On a pipe-cutting machine the saw runs in a guard that is partly open at the back. Close that gap, so that a finger from behind can't get to the teeth.

Take the saw's axis as centre. The saw is 177.8 mm across, with gullets 9 mm deep. The guard's fixed steel band has an inner radius of 115 mm and spans 15 to 165 degrees above the horizontal; your part is carried by it. Below the band, a hinged hood's side walls shut at an inner radius of 111 mm and must swing free. They end 19 degrees below the horizontal; lower down, the walls of two flaps on the hood follow at an inner radius of 119 mm.

Along the axis there are 11.6 mm between the saw's face and the heads of the wheel bolts behind it. Bevel cutters need 140 mm clear round the axis. Nothing may hang lower than the gearbox, 56 mm under the axis, or it meets the pipe.

It sees wet chips and the odd knock. 100 a year.

This is a flat shield in a narrow gap, so I make it of 3 mm S235. That leaves 8.6 of the 11.6 mm as clearance to saw and wheel bolts. Laser cutting gives the whole outline without tools, and the part is welded to the band and painted with it.

The outer edge has three radii. Between 15 and 165 degrees it is 115 mm and meets the band for welding. Below that it steps in to 110 mm, which leaves 1 mm to the hood's walls: they can swing shut, and a finger can't follow. Beside the flaps' walls, though, 110 mm would leave 9 mm, which can let a fingertip in, with the teeth 21 mm away. So from 21 degrees below the horizontal down to the straight cut the rim goes out to 118 mm, 1 mm from those walls. This step lies 2 degrees, or 4 mm, under the ends of the hood's walls, which still swing free.

The hole is 140 mm, as the bevel cutters ask. The saw's gullets end at a radius of 79.9 mm and the hole at 70, so as far down as the sheet goes, it covers the full height of the teeth.

A straight cut 56 mm under the axis keeps the ends level with the gearbox's belly. The saw reaches 88.9 mm down, so its lowest 33 mm stay open from behind while it is above the pipe, and less as it sinks in: there a finger can still get to the teeth. A fixed sheet can't close this without meeting the pipe, so the guard must carry a warning sign on each side, and no hand goes under it before the saw stands still. Signs don't keep a finger out, so the brief isn't fully met here, and the lead engineer must choose: accept this opening with its signs, or let a sprung shield hang lower, which the pipe pushes up.

CAD program (FreeCAD, mm):

```python
"""Guard baffle. It stands close behind the saw, from band to skirts, so that a finger behind a skirt can't reach the teeth"""

import math
import FreeCAD as App
import Part
from FreeCAD import Vector

CASE_BOTTOM = -56
GUARD_R = 118
GUARD_T = 3
BAND_START = 15
SKIRT_R = 114
FLAP_R = 122
BAFFLE_HOLE_D, BAFFLE_GAP = 140, 1  # a bevel cutter's cone passes the hole; the hood's skirts shut round the rim
BAFFLE_STEP = -21  # the hood's skirts end at -19 degrees; from here down the rim goes out to the flaps' skirts


def polar(radius, angle):
    return Vector(radius * math.cos(math.radians(angle)), radius * math.sin(math.radians(angle)), 0)


def bottom_angle(radius):
    """Where a circle meets the bottom of the case, on the right."""
    return math.degrees(math.asin(CASE_BOTTOM / radius))


hole_r = BAFFLE_HOLE_D / 2
skirt_rim = SKIRT_R - GUARD_T - BAFFLE_GAP
band_rim = GUARD_R - GUARD_T
flap_rim = FLAP_R - GUARD_T - BAFFLE_GAP

# The outline's arcs, counterclockwise round the rim and back along the hole; straight lines join them
arcs = [
    (flap_rim, bottom_angle(flap_rim), BAFFLE_STEP),
    (skirt_rim, BAFFLE_STEP, BAND_START),
    (band_rim, BAND_START, 180 - BAND_START),
    (skirt_rim, 180 - BAND_START, 180 - BAFFLE_STEP),
    (flap_rim, 180 - BAFFLE_STEP, 180 - bottom_angle(flap_rim)),
    (hole_r, 180 - bottom_angle(hole_r), bottom_angle(hole_r)),
]

edges = []
for i, (radius, start, end) in enumerate(arcs):
    next_radius, next_start, _ = arcs[(i + 1) % len(arcs)]
    edges.append(Part.Arc(polar(radius, start), polar(radius, (start + end) / 2), polar(radius, end)).toShape())
    edges.append(Part.LineSegment(polar(radius, end), polar(next_radius, next_start)).toShape())

result = Part.Face(Part.Wire(edges)).extrude(Vector(0, 0, GUARD_T))
Part.show(result)
```
